- One of four feet under the motor pods of a 66 g quadcopter. It also closes the pod from below.
- Heights are from the pod's lower rim, upward.
- Pod: 10.5 mm outside and 8.92 mm inside at the rim. Two slots on opposite sides, 3.3 mm wide, from 1.3 to 2.5 mm.
- Motor: its steel can, 8.5 mm outside and 7.6 inside, begins at 2.5 mm. Its plastic brush cap fills the middle and must not be touched.
- Two 0.75 mm leads leave sideways between the slots, just under the can, through a groove 1.6 mm wide that slits the pod's skirt from the rim up.
- The rim must stand at least 12 mm off the floor.
- Worst landing: 130 N on one foot, none of it into the motor.
- Fitted by hand; 120,000 a year.

The landing load decides the top of this foot. A collar, 10.4 mm across, bears on the pod's rim, and everything above it stays 0.15 mm short of the can. The blow goes into the pod, not the motor.

I choose PA6 for its toughness. The foot reaches 14.5 mm below the rim and is 7.1 mm across, rounded down to a small tip. It is hollow, with walls of about 1.1 mm, which saves weight and moulds without sinks. At the thinnest ring, near the tip, 130 N over about 10.5 mm² gives 12 MPa.

A spigot of 8.82 mm centres it in the pod. Two hooks, 3 mm wide, bite 0.35 mm into the slots. They are short and stiff; it is the pod's slit skirt that springs over them. If the motor slips, its steel rim meets the hooks, not the brush cap. Between them the spigot is only 1.55 mm high, so the leads pass over it.

The mould parts along the axis, through both hooks, and a slide forms the hollow.

The part in CadQuery (millimetres):

```python
"""Foot, drawn upward from its tip on the floor at z = 0; the pod's rim is at z = 14.5. Its collar lands on the pod's rim. Two hooks snap into the pod's slots and stand under the motor's steel can; the leads pass between them."""

import cadquery as cq

MOTOR_D, MOTOR_L, MOTOR_TOP = 8.5, 20, 37
CAN_WALL = 0.45
POD_BOTTOM = 14.5
POD_R_RIM = 5.25
BORE_MOUTH_D = 8.92
CATCH_Z = 15.8
FOOT_D, FOOT_TIP_D, FOOT_TAPER_Z = 7.1, 2.8, 8.5
COLLAR_Z, FOOT_WALL, FOOT_CORE_Z = 12.8, 1.1, 1.8
SPIGOT_D, SPIGOT_H = 8.82, 1.55
HOOK_W, HOOK_BITE, HOOK_PLAY = 3.0, 0.35, 0.15  # HOOK_PLAY: past the barb, and again under the motor
FAR = 80
MOTOR_BOTTOM = MOTOR_TOP - MOTOR_L


def turned(profile):
    """A half section (r, z), revolved about z."""
    return cq.Workplane("XZ").polyline(profile).close().revolve(360, (0, 0, 0), (0, 1, 0))


def foot_hollow():
    """It clears the motor's brush cap."""
    mouth, r = MOTOR_D / 2 - CAN_WALL, FOOT_D / 2 - FOOT_WALL
    return turned([
        (0, FOOT_CORE_Z),
        (r - 1.4, FOOT_CORE_Z),
        (r - 0.6, FOOT_TAPER_Z / 2),
        (r - 0.05, FOOT_TAPER_Z),
        (r + 0.05, COLLAR_Z + 0.5),
        (mouth - 0.05, POD_BOTTOM + 0.2),
        (mouth, MOTOR_BOTTOM),
        (mouth, MOTOR_BOTTOM + 1),
        (0, MOTOR_BOTTOM + 1),
    ])


r, spigot, top, catch = FOOT_D / 2, SPIGOT_D / 2, MOTOR_BOTTOM - HOOK_PLAY, CATCH_Z + HOOK_PLAY
barb = BORE_MOUTH_D / 2 + HOOK_BITE

outline = (
    cq.Workplane("XZ")
    .moveTo(FOOT_TIP_D / 2, 0)
    .threePointArc((r - 0.7, FOOT_TAPER_Z / 2), (r - 0.05, FOOT_TAPER_Z))
    .lineTo(r + 0.05, COLLAR_Z)
    .lineTo(POD_R_RIM - 0.3, POD_BOTTOM - 0.6)
    .lineTo(POD_R_RIM - 0.05, POD_BOTTOM)
    .lineTo(spigot, POD_BOTTOM)
    .lineTo(spigot, POD_BOTTOM + SPIGOT_H - 0.2)
    .lineTo(spigot - 0.1, POD_BOTTOM + SPIGOT_H)
    .lineTo(0, POD_BOTTOM + SPIGOT_H)
    .lineTo(0, 0)
    .close()
)
section = cq.Face.makeFromWires(outline.val())
tip = cq.Workplane(obj=section).vertices(cq.selectors.NearestToPointSelector((FOOT_TIP_D / 2, 0, 0)))
section = section.fillet2D(1.0, tip.vals())
foot = cq.Workplane("XZ").add(section.outerWire()).toPending().revolve(360, (0, 0, 0), (0, 1, 0))

hooks = turned([
    (0, POD_BOTTOM + 0.5),
    (spigot, POD_BOTTOM + 0.5),
    (spigot, catch),
    (barb, catch),
    (barb, catch + 0.2),
    (spigot - 0.1, top),
    (0, top),
]).intersect(
    cq.Workplane("XY", origin=(0, 0, POD_BOTTOM)).rect(HOOK_W, 2 * FAR).extrude(MOTOR_TOP - POD_BOTTOM)
)

result = foot.union(hooks).cut(foot_hollow())
```
